A welded machine base has four legs of 100 mm square tube. Along each long side, two of these rails join the legs, one low and one high.

- The legs' facing sides are 1200 mm apart.
- The high rail lies under a steel table and may see 2.1 kN at mid-span. Sag should stay below 0.5 mm.
- The low rail carries a sheet floor and a removable panel on its upper face. Measured from the middle of that face, with outward positive:
  - two M4 locating pins at 480 mm either way along, 33 mm out;
  - three M4 floor screws at -500, 0 and 500 mm along, 20 mm in.
- The floor's screws must fit after the frame has been welded.
- Both ends are closed by the joint to the legs.
- 40 a year; one part for both levels is preferred.

I take stock rectangular tube in S235, 100 wide and 80 high with a 4 mm wall, sawn to 1200 mm. It is as wide as the legs, so the faces come out flush. With I about 1.34 million mm⁴, 2.1 kN at mid-span bends it 0.27 mm, even if the ends are taken as hinged.

The 4 mm wall gives an M4 thread more than five turns, enough for locating pins and floor screws without nuts. The two pin threads are cut before welding and also vent the tube, which the joints would otherwise shut. The three floor threads wait until the frame is welded and are cut through the floor's own holes, so distortion does not matter.

One part serves both levels: the high rail is turned over, which leaves a plain face under the table.

The part in FreeCAD (millimetres):

```python
"""Long rail, drawn in the low place with its floor threads cut. The origin is the tube's middle, 40 mm under the upper face; +y points outward."""

import FreeCAD as App
import Part
from FreeCAD import Vector

SIDES = (-1, 1)

CELL_L = 1400
CELL_W = 1120
LEG, RAIL_H, TUBE_WALL, TUBE_R = 100, 80, 4, 8
LEG_Y = (CELL_W - LEG) / 2
LONG_RAIL = CELL_L - 2 * LEG
FLOOR_SCREWS = [(x, s * 490) for x in (-500, 0, 500) for s in SIDES]
PANEL_BACK = 3
PIN_IN = 120
PIN_BACK = 14


def drill(body, places, d, depth):
    """Cuts holes. A thread stands at its major diameter."""
    return body.cut([Part.makeCylinder(d / 2, depth, p, Vector(0, 0, -1)) for p in places])


RAIL_PIN = LEG / 2 - PANEL_BACK - PIN_BACK


def rail_holes(length):
    """Threads for the panel's pins, which also vent the tube; +y is the cell's outside."""
    return [Vector(s * (length / 2 - PIN_IN), RAIL_PIN, RAIL_H / 2) for s in SIDES]


LONG_RAIL_HOLES = rail_holes(LONG_RAIL)
FLOOR_THREADS = [Vector(x, y - LEG_Y, RAIL_H / 2) for x, y in FLOOR_SCREWS if y > 0]


def rounded_bar(width, height, length, radius):
    """Bar along x, centred on the origin, with its long edges rounded."""
    bar = Part.makeBox(length, width, height, Vector(-length / 2, -width / 2, -height / 2))
    return bar.makeFillet(radius, [e for e in bar.Edges if e.BoundBox.XLength > length / 2])


def tube(height, length):
    """Rectangular tube, as wide as a leg."""
    outside = rounded_bar(LEG, height, length, TUBE_R)
    inside = rounded_bar(LEG - 2 * TUBE_WALL, height - 2 * TUBE_WALL, length, TUBE_R - TUBE_WALL)
    return outside.cut(inside)


rail = tube(RAIL_H, LONG_RAIL)
rail = drill(rail, LONG_RAIL_HOLES + FLOOR_THREADS, 4, TUBE_WALL + 2)

result = rail
Part.show(result)
```
